Purged liquid falls into an upright drain tube, and your part closes the tube's lower end and leads the liquid into a hose. Zero is that lower end. The tube is 316 stainless steel, 36 mm in the bore and 39.8 mm outside, with a 0.5 mm chamfer on its outer edge. The joint is permanent and must not leak, because electrical equipment stands elsewhere in the same base.

Tube and funnel, once joined, are lowered through a 40 mm hole in the deck, funnel first. The hose has a 7 mm bore and must turn sideways soon after, so end no lower than -35 mm. A few millilitres arrive at a time, without pressure: water-based samples of pH 4 to 9, and alcohol. Nothing should stay standing in the funnel. We need 30 a year.

The 40 mm hole decides the outside. The funnel's rim is 39.8 mm, the same as the tube, so the joined pair passes through. I make it from 316 like the tube and weld it; the tube's chamfer takes the bead, which is dressed flush.

A spigot 35.8 mm in diameter and 3 mm high enters the tube and centres the funnel for welding. Inside, a cone falls at 31° to a 5 mm bore, so small amounts run out by themselves, but not to the last drop. A film can stay on the spigot's 0.9 mm edge and in the 0.1 mm gap round it, and surface tension can hold about 5 mm of water, 0.1 mL, in the lower end of the bore until the next purge pushes it out. So the funnel misses full emptying by that drop; any bore that fits inside a 7 mm hose would hold one. To empty it, the drop must be blown out after the purge, with a rubber bulb held tight on the drain tube's open top; less than 0.1 kPa moves it. Outside, a second cone narrows to the hose barb. The barb's ridge is 8 mm, which stretches a 7 mm hose enough to grip, and the end tapers to 6.6 mm so that the hose starts easily. The whole ends at -28 mm, leaving 7 mm before the hose must turn.

It is turned from bar in two chuckings: spigot and inner cone first, then the outer cone with the barb.

The part in CadQuery (millimetres):

```python
"""Drain funnel."""

import cadquery as cq

CHUTE_SEAT = 40
CHUTE_BORE = 36
FUNNEL_SPIGOT, FUNNEL_RIM, FUNNEL_CONE, FUNNEL_L, BARB_D, BARB_BORE, BARB_L = 3, 4, 10, 28, 8, 5, 14  # under the drain tube, for a 7 mm hose


def turned(profile):
    """A round piece from its half section, (radius, z) by (radius, z)."""
    return cq.Workplane("XZ").polyline(profile).close().revolve(360, (0, 0), (0, 1))


def make_drain_funnel():
    """Drawn from the drain tube's lower end: spigot, rim for the weld, cone and hose barb."""
    rim, spigot, barb, bore = CHUTE_SEAT / 2 - 0.1, CHUTE_BORE / 2 - 0.1, BARB_D / 2, BARB_BORE / 2
    mouth = spigot - 0.9
    return turned([
        (bore, -FUNNEL_L),
        (barb - 0.7, -FUNNEL_L),
        (barb, 3 - FUNNEL_L),
        (barb, 4 - FUNNEL_L),
        (barb - 0.4, 4 - FUNNEL_L),
        (barb - 0.4, BARB_L - 2 - FUNNEL_L),
        (barb, BARB_L - 2 - FUNNEL_L),
        (barb, -FUNNEL_RIM - FUNNEL_CONE),
        (rim, -FUNNEL_RIM),
        (rim, 0),
        (spigot, 0),
        (spigot, FUNNEL_SPIGOT),
        (mouth, FUNNEL_SPIGOT),
        (bore, FUNNEL_SPIGOT - 0.6 * (mouth - bore)),
    ])


result = make_drain_funnel()
```
